- Job: carries the pivot of a swinging arm that holds one drive wheel of a 72 kg hospital robot.
- Above: a 4.76 mm steel base plate, its underside 46 mm over the pivot axis. It has two 6.6 mm holes, 12 mm either side of the axis and 20 mm inboard of the arm's inner face.
- Pivot: a bought shoulder screw, level, with a 12 × 50 mm shoulder and an M10 thread 16 mm long.
- On the shoulder: a 28 mm wide arm with a 0.95 mm bush flange on each side. It needs 0.5 mm of end play.
- Worst load: the whole robot on this wheel. That leaves about 120 N and 31 N m on the pivot where it enters the block.
- Room: a castor swivels 34 mm ahead of the axis.
- 300 a year, indoors, wiped with disinfectant.

The bending moment decides this part. If the M10 thread carried 31 N m, its 8.2 mm core would see about 570 MPa. The 12 mm shoulder sees 183 MPa, so the shoulder itself must enter the block.

The seat's depth follows from the stack: 50 − 28 − 1.9 − 0.5 = 19.6 mm. Its peak pressure is 6 × 31,000 / (12 × 19.6²) = 40 MPa, easy for 6061-T6. Seat and thread together need 19.6 + 16 = 35.6 mm, so I take 38.1 mm square bar and saw it 60 mm long. That puts the axis 46 mm down and leaves 8 mm of metal under the seat.

Only the seat and its M10 thread need the mill, in one set-up. Two M6 threads, 14 mm deep in the top, take screws through the plate. A 0.5 mm chamfer at the seat's mouth leads the shoulder in. The block is tumbled to take off the saw's burrs.

The part in CadQuery (millimetres):

```python
"""Pivot block."""

import cadquery as cq

CHASSIS_Z = 126
WHEEL_D = 160
ARM_T = 28
PIVOT_D = 12
BLOCK_W, BLOCK_H, BLOCK_SCREW = 38.1, 60, 12
PIVOT_L, BUSH_FLANGE, ARM_END_PLAY = 50, 0.95, 0.5  # ISO 7379 shoulder; the widths along it scatter by 0.3 at worst
PIVOT_SEAT = PIVOT_L - ARM_T - 2 * BUSH_FLANGE - ARM_END_PLAY
PITCH = {3: 0.5, 4: 0.7, 5: 0.8, 6: 1, 10: 1.5}


def tapped(body, points, size, depth):
    """A blind thread over its tap drill."""
    return (
        body.pushPoints(points)
        .hole(size, depth)
        .pushPoints(points)
        .hole(size - PITCH[size], depth + 3 * PITCH[size])
    )


BLOCK_PIVOT = (0, BLOCK_W / 2, WHEEL_D / 2 - CHASSIS_Z + BLOCK_H)


def make_pivot_block():
    """The pivot screw's shoulder sits in a bored seat, so that its thread carries no bending.

    The block's foot is centred on the origin: the plate lies on its top at z = 60, the pivot axis is at z = 14, and the arm is on the +y side.
    """
    block = cq.Workplane("XY").box(BLOCK_W, BLOCK_W, BLOCK_H, centered=(True, True, False))
    block = tapped(
        block.copyWorkplane(cq.Workplane("XY", origin=(0, 0, BLOCK_H))),
        [(-BLOCK_SCREW, 0), (BLOCK_SCREW, 0)],
        6,
        14,
    )
    return (
        block.copyWorkplane(cq.Workplane("ZX", origin=BLOCK_PIVOT))
        .pushPoints([(0, 0)])
        .hole(10)
        .pushPoints([(0, 0)])
        .cskHole(PIVOT_D, PIVOT_D + 1, 90, PIVOT_SEAT)
    )


result = make_pivot_block()
```
